One plate closes the robot's front hull and carries its sensor tower. Datum: hinge axis and middle plane; x forward, y right, in mm.

The hull's rim spans x 66 to 263 and y ±110, under a gasket of soft foam; the plate meets metal only at the screws. M4 screws: x 70, 160, 250 at y ±106; (259, ±60). The rear hull's lid, 2 thick and at the same height, begins at x 51; the hinge axis, 59 below both, lets the nose rise 10°.

Four tower posts without braces, on feet 26 across: M5 from below at x 84 and 229, y ±96. The tower weighs 4 kg, centred 200 above the plate, with 5 g shocks.

M3 screws from above, without nuts: (129, -20), (181, -20), (192, 39), (192, 77), (215, ±27), (77, ±58). M3 from below, into a sensor: (150, 28), (150, 68). Cable grommets: 20 mm at (132, -78), 6 mm at (244, -42).

Dust and drips; ten a year.

A lid with a separate tower base would need two plates and two sets of screws, so one flat plate does both jobs. It is cut from 4 mm 5052-H32, and its holes are drilled in a jig.

The thickness gives the M3 threads eight turns, so the instruments need no nuts inside the closed hull.

A 5 g shock on 4 kg at 200 mm makes 39 N m, or 135 N on each post over their 145 mm spacing. The front posts stand 23 mm from the nearest screw. Over a strip 26 mm wide the plate is bent there to 135 x 23 / 69 mm³ = 45 MPa. But the posts have no braces, and at worst the whole moment bends the plate at their feet, with 9.8 N m at each: 9800 / 69 = 142 MPa. The sheet yields at about 190 MPa, so it needs no ribs.

It measures 205 x 220 mm and covers the rim, but for 2 mm at the tips of the two front corners, where its own corners are rounded to 8 mm; 9 mm of the gasket still lies under it there. With both bodies level, its rear edge, at x 60, is 9 mm from the other lid. As the nose rises, it passes over that lid's edge, 4.6 mm clear at the closest.

CAD program (build123d, mm):

```python
"""Tower floor. Here x points to the rear, so the brief's x places are negative; z = 0 is the underside."""

from build123d import *

CLEAR = {2: 2.4, 3: 3.4, 4: 4.5, 5: 5.5, 6: 6.6, 8: 9, 10: 10.5}
PLATE = 8
FRONT_SIDE_Y = 102
NOSE_X = -263
FRONT_EDGE_SCREWS = (-250, -160, -70)
FRONT_BELLY_SCREWS = (-236, *FRONT_EDGE_SCREWS[1:])
NOSE_EDGE_SCREWS = (-60, 60)
GROMMET_D, LEAD_HOLE = 20, 6
TOWER_X, TOWER_Y, TOWER_FLOOR_T = (-265, -60), 110, 4
POSTS = [(x, y) for x in (-229, -84) for y in (-96, 96)]
LAMP_GROMMET_AT = (-244, -42)
IMU_AT = (-155, -20)
IMU_SIZE = (42, 56, 24)
GAS_AT = (-150, 48)
BOX_SCREW = 20
TERMINAL_AT, TERMINAL_SIZE, TOWER_GROMMET = (-192, 58), (14, 46, 16), (-132, -78)
BOARD_HOLES = (116, 62)
RACK_X = -61
POD_FLOOR_SCREWS = [(16, -27), (16, 27)]
FRONT_POD_X = -199
DOWN = (Align.CENTER, Align.CENTER, Align.MAX)
CUT = Mode.SUBTRACT


def pair(x, y):
    return [(x, -y), (x, y)]


def top(z):
    return Plane.XY.offset(z)


def drilled(face, spots, d, depth):
    """Holes from a face whose normal points out of the metal."""
    with Locations(face), Locations(*spots):
        Cylinder(d / 2, depth, align=DOWN, mode=CUT)


def rounded(*points):
    """A flat outline from (x, y) corners; a third number is the corner's radius."""
    face = Face(Wire.make_polygon([p[:2] for p in points]))
    for p in points:
        if len(p) > 2:
            face = face.fillet_2d(p[2], [face.vertices().sort_by_distance((*p[:2], 0))[0]])
    return face if face.normal_at().Z > 0 else -face


def mirrored(*points):
    """The corners of one half of an outline, and their images across the x axis."""
    return [*points, *[(p[0], -p[1], *p[2:]) for p in reversed(points)]]


NOSE_MID = NOSE_X + PLATE / 2
FRONT_SIDE_SCREWS, FRONT_BELLY_SIDES = ([p for x in xs for p in pair(x, FRONT_SIDE_Y + PLATE / 2)] for xs in (FRONT_EDGE_SCREWS, FRONT_BELLY_SCREWS))
NOSE_SCREWS = [(NOSE_MID, y) for y in NOSE_EDGE_SCREWS]
FRONT_LID_SCREWS = FRONT_SIDE_SCREWS + NOSE_SCREWS


def shifted(spots, at):
    return [(x + at[0], y + at[1]) for x, y in spots]


IMU_SCREWS = [(-IMU_SIZE[0] / 2 - 5, 0), (IMU_SIZE[0] / 2 + 5, 0)]
BOX_SCREWS = pair(0, BOX_SCREW)
TERMINAL_SCREWS = pair(0, TERMINAL_SIZE[1] / 2 - 4)
RACK_YS = (-BOARD_HOLES[0] / 2, BOARD_HOLES[0] / 2)
RACK_SCREW_X = 16
FRONT_POD_SCREWS = [(FRONT_POD_X - x, y) for x, y in POD_FLOOR_SCREWS]
TOWER_THREADS = shifted(IMU_SCREWS, IMU_AT) + shifted(TERMINAL_SCREWS, TERMINAL_AT) + FRONT_POD_SCREWS + [(RACK_X - RACK_SCREW_X, y) for y in RACK_YS]

with BuildPart() as floor:
    extrude(rounded(*mirrored((TOWER_X[0], TOWER_Y, 8), (TOWER_X[1], TOWER_Y, 4))), TOWER_FLOOR_T)
    face = top(TOWER_FLOOR_T)
    drilled(face, FRONT_LID_SCREWS, CLEAR[4], TOWER_FLOOR_T)
    drilled(face, POSTS, CLEAR[5], TOWER_FLOOR_T)
    drilled(face, TOWER_THREADS, 3, TOWER_FLOOR_T)
    drilled(face, shifted(BOX_SCREWS, GAS_AT), CLEAR[3], TOWER_FLOOR_T)
    drilled(face, [TOWER_GROMMET], GROMMET_D, TOWER_FLOOR_T)
    drilled(face, [LAMP_GROMMET_AT], LEAD_HOLE, TOWER_FLOOR_T)

result = floor.part
```
